This is one of the two inner arms of a scissor that raises a hospital bed's deck by 300 mm. There are two scissors in a bed and 200 beds a year, so 800 arms.

- Three pivots on one line: ends 700 mm apart, the third midway. Each is a steel boss 22 mm across, welded in and reamed later.
- The frames' surfaces lie 36 mm below the lower pivot and 36 mm above the upper one. The arm swings from 14 to 42 degrees.
- Sideways, the next arm starts 23.5 mm from this arm's inner face; at least 3 mm of that is for the pivot bush's flange (1 mm) and shims (2 mm).
- A 50 x 50 mm cross tube, welded to the inner face 480 mm from the lower pivot, takes the actuator's push. A 20 x 20 mm tie is welded on 80 mm from the same pivot.
- Worst load: 1.95 kN across the arm at its upper end, held at that cross tube.

The arm is a beam that overhangs the push tube by 220 mm, so it sees 1.95 x 0.22 = 0.43 kNm there. Rectangular tube on edge suits that: 20 x 50 x 1.5 mm in S355 has a section modulus of about 2,300 mm³, giving 186 MPa against a yield of 355.

The width of 20 leaves 3.5 mm for the flange and shims. The ends run 20 mm past the outer pivots, enough metal to weld round a boss. The tube's corner is then √(20² + 25²) = 32 mm from the pivot, so it clears the frame's 36 at any angle.

Stock tube is sawn to 740 mm and drilled 22.25 mm through both walls at the three pivots. The bosses drop in with 0.25 mm of play for welding, and accuracy comes from reaming afterwards. The holes sit at mid-height, where they cost little bending strength.

The part in CadQuery (millimetres):

```python
"""Inner arm."""

import cadquery as cq

ARM_TUBE = (20, 50, 1.5)
BOSS_D = 22
WELD_PLAY = 0.25
ARM = 700
ARM_TAIL = 20


def tube(section, length, across=()):
    """Rectangular tube along X about the origin. across: (x, diameter) through both walls."""
    wide, high, wall = section
    bore = cq.Workplane("XY").box(length, wide - 2 * wall, high - 2 * wall).edges("|X").fillet(wall)
    piece = cq.Workplane("XY").box(length, wide, high).edges("|X").fillet(2 * wall).cut(bore)
    for x, diameter in across:
        piece = piece.cut(cq.Workplane("XZ").center(x, 0).circle(diameter / 2).extrude(wide, both=True))
    return piece


result = tube(ARM_TUBE, ARM + 2 * ARM_TAIL, across=[(x, BOSS_D + WELD_PLAY) for x in (-ARM / 2, 0, ARM / 2)])
```
